Design the link that curls a robot's middle fingertip as its knuckle bends. Datum: knuckle axis, y toward the pad, z along the straight finger.

One end turns on a fixed 2 mm pin at (6, −4), in a fork 2.3 mm wide. The other turns on a 2 mm pin in the fingertip, in a slot 3 mm wide. That pin sits at (−1.4, −7.9) from the middle joint when the tip is straight, and the joint is at (2.2, 37.3) on the finger. With the knuckle at −11° the tip must be bent 22.5°; at 79°, 99°. The post round the knuckle is solid to a radius of 2.8 mm, cut flat at y = 1.7 on the link's side.

An opening spring of 0.8 mm wire hooks on 31 mm from the fixed pin and 5.3 mm to the back of the line between the pins. It pulls up to 17 N. The tip carries 10 N, 45 mm beyond its joint. 500 a year, greased, indoors.

The two tip angles settle the distance between the eyes at 36.34 mm. The tip's load is 10 N × 45 mm, and the link's arm about the middle joint is 5.6 mm with the finger open, so it is pushed with about 80 N.

A flat strip is enough for that. I cut it by laser from 2 mm spring steel, which leaves 0.3 mm in all in the fork, and ream the eyes to 2.04 mm so that they run on their pins. Each eye has a radius of 2.1 mm.

Near the fixed pin the back edge is hollowed to 1.3 mm from the centre line. With the finger fully open it passes the knuckle post there with only a few tenths of a millimetre to spare.

The spring gets a lug in the same blank, with a 1.5 mm hole for its 0.8 mm wire and 1.15 mm of steel round it. Hollow curves lead into the lug, so there is no sharp corner where the pull enters. The bar also has a slight bow toward the back.

CAD program (CadQuery, mm):

```python
"""Middle coupling link, drawn flat in its own frame: x runs from the fixed pin's eye to the fingertip's, y toward the finger's back."""

import math
import cadquery as cq

PIN_RUNS = 2.04
TIPS = {  # length, crank, length of the coupling link, range of the knuckle; metal stops come before the links' dead centres
    "finger": (51, (-5.6, -4.4), 37.85, (0, 90)),
    "middle": (58, (-1.4, -7.9), 36.34, (-11, 79)),  # curled further, so it leans back to bring its pad level with the others
}
EYE, LINK_W, COUPLER_T = 2.1, 3, 2
COUPLER_BOW = (10, 1.4)
THUMB_COUPLER_W = 4.2  # at its bow
COUPLER_NECK = (7.5, 1.3)  # where a finger's link passes the knuckle
SPRING_LUGS, SPRING_HOLE = {"finger": (28, 5.8, 1.9), "middle": (31, 5.3, 1.9)}, 1.5  # on the coupling link: along, across, radius


def belt(*wheels):
    """The outline of a belt that runs anticlockwise round wheels (u, v, radius); a negative radius is a hollow, 0 a corner."""
    runs = []
    for a, b in zip(wheels, wheels[1:] + wheels[:1]):
        heading = math.atan2(b[1] - a[1], b[0] - a[0]) + math.asin((a[2] - b[2]) / math.dist(a[:2], b[:2]))
        runs.append([(w[0] + w[2] * math.sin(heading), w[1] - w[2] * math.cos(heading)) for w in (a, b)])
    outline = cq.Workplane("XY").moveTo(*runs[0][0])
    for (_, end), (following, _) in zip(runs, runs[1:] + runs[:1]):
        outline = outline.lineTo(*end)
        if math.dist(following, end) > 1e-6:
            outline = outline.tangentArcPoint(following, relative=False)
    return outline.close()


def coupler(length, bow, lug=None):
    """A flat link between eyes at x = 0 and x = length, bowed toward +y; a finger's has a lug there for its spring."""
    at, rise = bow
    back = [(lug[0] + 4, rise + LINK_W / 2 + 1.2, -2), lug, (lug[0] - 3.7, rise + LINK_W / 2 + 1.3, -1.5), (COUPLER_NECK[0], COUPLER_NECK[1] + 15, -15)] if lug else [(at, rise - LINK_W / 2 + THUMB_COUPLER_W - 12, 12)]
    part = (
        belt((0, 0, EYE), (at, rise - LINK_W / 2 - 15, -15), (length, 0, EYE), *back)
        .extrude(COUPLER_T)
        .faces(">Z").workplane(origin=(0, 0, COUPLER_T))
        .pushPoints([(0, 0), (length, 0)])
        .hole(PIN_RUNS)
    )
    if lug:
        part = (
            part.faces(">Z").workplane(origin=(0, 0, COUPLER_T))
            .pushPoints([lug[:2]])
            .hole(SPRING_HOLE)
        )
    return part


kind = "middle"

length = TIPS[kind][2]

result = coupler(length, (length - COUPLER_BOW[0], COUPLER_BOW[1]), SPRING_LUGS[kind])
```
